On the shaft of a 35 N m servomotor, which gives 2.5 times that in short bursts, this gear drives the waist of a robot at up to 3,100 rpm in oil. From the motor's flange face, the 32 mm shaft has a shoulder at 8 mm and ends at 70 mm, with a 10 mm key standing 3 mm above it and an M12 thread in its end; the mating wheel has 96 teeth of module 2.5, lies between 47 and 72 mm, and turns 150 mm away. The gear goes in together with the motor through a 74 mm hole, and a hundred are needed a year.

Centres of 150 mm and 96 teeth of module 2.5 leave 24 teeth, a ratio of 4. The tip diameter is 65 mm, which passes the 74 mm hole. At the peak of 87.5 N m the teeth carry 87.5 / 0.030 = 2.9 kN, about 140 MPa at the root over 25 mm of width. Case-hardened 16MnCr5 takes that, and its hard flanks resist wear.

The teeth sit far out on the shaft, so a hub runs back to the shaft's shoulder; the piece is 64 mm long. It ends 2 mm beyond the shaft, so that an end washer clamps the gear and not the shaft. The hub is 51.75 mm across, 1 mm per side below the tooth roots, and the hob runs out over it. Almost 6 mm of steel remains above the keyway.

The blank is turned and broached, then hobbed and hardened. Only the bore is ground, since hardening moves it; the flanks stay as hobbed, with 0.15 mm of backlash in the pair.

The model, in CadQuery:

```python
"""Waist pinion. z = 0 is its outer end, 72 mm from the motor's flange face, and +z points away from the motor."""

import math
import cadquery as cq


def polar(r, angle):
    return r * math.cos(math.radians(angle)), r * math.sin(math.radians(angle))


SHAFT, REACH = 32, 70
KEY = (10, 3)  # DIN 6885: width, height above the shaft
SHAFT_SHOULDER = 8
MODULE, BACKLASH = 2.5, 0.15
TEETH = 24
WAIST_FACE = 25


def tip_radius(teeth):
    return MODULE * (teeth + 2) / 2


def involute_teeth(teeth):
    pitch, alpha = MODULE * teeth / 2, math.radians(20)
    base, root, tip = pitch * math.cos(alpha), pitch - 1.25 * MODULE, tip_radius(teeth)
    low = max(base, root)
    middle = 0.55 * low + 0.45 * tip

    def unwound(r):
        a = math.acos(min(base / r, 1))
        return math.tan(a) - a

    def half(r):
        return math.degrees((math.pi * MODULE - BACKLASH) / (4 * pitch) + unwound(pitch) - unwound(r))

    def spot(r, side, n):
        return polar(r, 360 * n / teeth + side * half(r))

    profile = cq.Workplane("XY").moveTo(*spot(root, -1, 0))
    for k in range(teeth):
        if k:
            profile = profile.lineTo(*spot(root, -1, k))
        if low > root:
            profile = profile.lineTo(*spot(low, -1, k))
        profile = (
            profile.threePointArc(spot(middle, -1, k), spot(tip, -1, k))
            .lineTo(*spot(tip, 1, k))
            .threePointArc(spot(middle, 1, k), spot(low, 1, k))
        )
        if low > root:
            profile = profile.lineTo(*spot(root, 1, k))
    return profile.close()


hub = MODULE * (TEETH - 2.5) / 2 - 1
foot = SHAFT_SHOULDER - REACH - 2
w, high = KEY
reach = SHAFT / 2 + high + 0.3

bore = cq.Workplane("XY").circle(SHAFT / 2).extrude(foot)
key_slot = cq.Workplane("XY", origin=(0, 0, foot)).box(reach, w, -foot, centered=(False, True, False))

wheel = (
    involute_teeth(TEETH)
    .extrude(-WAIST_FACE)
    .union(cq.Workplane("XY").circle(hub).extrude(foot))
    .cut(bore)
    .cut(key_slot)
)

result = wheel
```
